- Joins the front of a travelling air cylinder to the end of a carriage plate.
- Datum: cylinder axis, horizontal, and the cylinder's front face.
- Cylinder: 32 bore, 45 mm square, 293 long. Nose 28 mm across and 15 long; M6 threads at 33 x 33, 9.5 deep.
- Carriage plate: its end edge lies between 10 and 29 mm in front of the axis, with M6 threads 29 mm above and below the axis, 16.5 in front. A channel 25 wide and 5 deep, centred on the axis, runs along the plate's rear face and out through that edge; it clears the joint on the rod's end and the tip of the cylinder's nose.
- Behind that edge, the soft end seals of two guide blocks lie flush with it and must not be touched.
- Rails run 38.5 mm above and below the axis; a beam lies 27 mm behind it.
- Force along the axis: 483 N pulling the cylinder off the plate, 415 N pressing it on.
- 500 a year, in wood dust.

The plate's edge lies to one side of the axis, so the flange is loaded off centre. It is 6061-T6 plate, milled to 72 x 47 x 10, which leaves 2.5 mm to each rail. At the line of the plate's screws the pull makes 483 x 16.5 = 8 N m. With the holes taken out, 36.8 mm of width is left there: 8,000 / (36.8 x 10² / 6) = 13 MPa.

The nose centres in a 28.2 mm bore. Two of the cylinder's screws sit against the plate's edge, so all four head seats lie 6.5 mm below the plane of that edge. The 3.5 mm under each head lets an M6 x 12 reach 8.5 mm into the 9.5 mm thread.

Behind the plate the face is cut back by 2 mm, and that gap keeps it off the blocks' seals. There are four outer holes in a symmetrical pattern, of which two are used. The piece has no threads, so it is anodised all over, in black.

The part in CadQuery (millimetres):

```python
"""Cylinder mount. Front flange to the pattern of a 32 bore cylinder, which sits on the face z = 0; x is up in the product."""

import cadquery as cq

CLEARANCE = {4: 4.5, 5: 5.5, 6: 6.6, 8: 9, 10: 11}
COUNTERBORE = {5: 10, 6: 11}
SINK = {5: 5.5, 6: 6.5}  # depth of a counterbore
SHELF_BACK = 85
CYLINDER_Y = 95
CYLINDER_HOLES = 33
MOUNT_H, MOUNT_W, MOUNT_T, MOUNT_HOLES, MOUNT_BORE = 72, 47, 10, 58, 28.2
MOUNT_RELIEF, MOUNT_LAND_Y = 2, CYLINDER_Y - SHELF_BACK  # behind the upright plate the mount stands clear of the blocks' wipers


def corners(dx, dy):
    return [(i * dx / 2, j * dy / 2) for i, j in ((-1, -1), (1, -1), (1, 1), (-1, 1))]


CYLINDER_SCREWS, MOUNT_EARS = corners(CYLINDER_HOLES, CYLINDER_HOLES), corners(MOUNT_HOLES, CYLINDER_HOLES)

# flange with the bore and its lead-in
mount = (
    cq.Workplane("XY")
    .rect(MOUNT_H, MOUNT_W)
    .extrude(-MOUNT_T)
    .faces(">Z")
    .workplane(origin=(0, 0, 0))
    .hole(MOUNT_BORE)
    .faces(">Z")
    .edges("%CIRCLE")
    .chamfer(0.3)
)

# cylinder screws, counterbored from behind
mount = (
    mount.faces("<Z")
    .workplane(origin=(0, 0, 0))
    .pushPoints(CYLINDER_SCREWS)
    .cboreHole(CLEARANCE[6], COUNTERBORE[6], SINK[6])
)

# ears
mount = (
    mount.faces(">Z")
    .workplane(origin=(0, 0, 0))
    .pushPoints(MOUNT_EARS)
    .hole(CLEARANCE[6])
)

# relief
relief = (
    cq.Workplane("XY")
    .box(MOUNT_H, MOUNT_W, MOUNT_RELIEF, centered=(True, False, False))
    .translate((0, MOUNT_LAND_Y - MOUNT_W, -MOUNT_T))
)

result = mount.cut(relief)
```
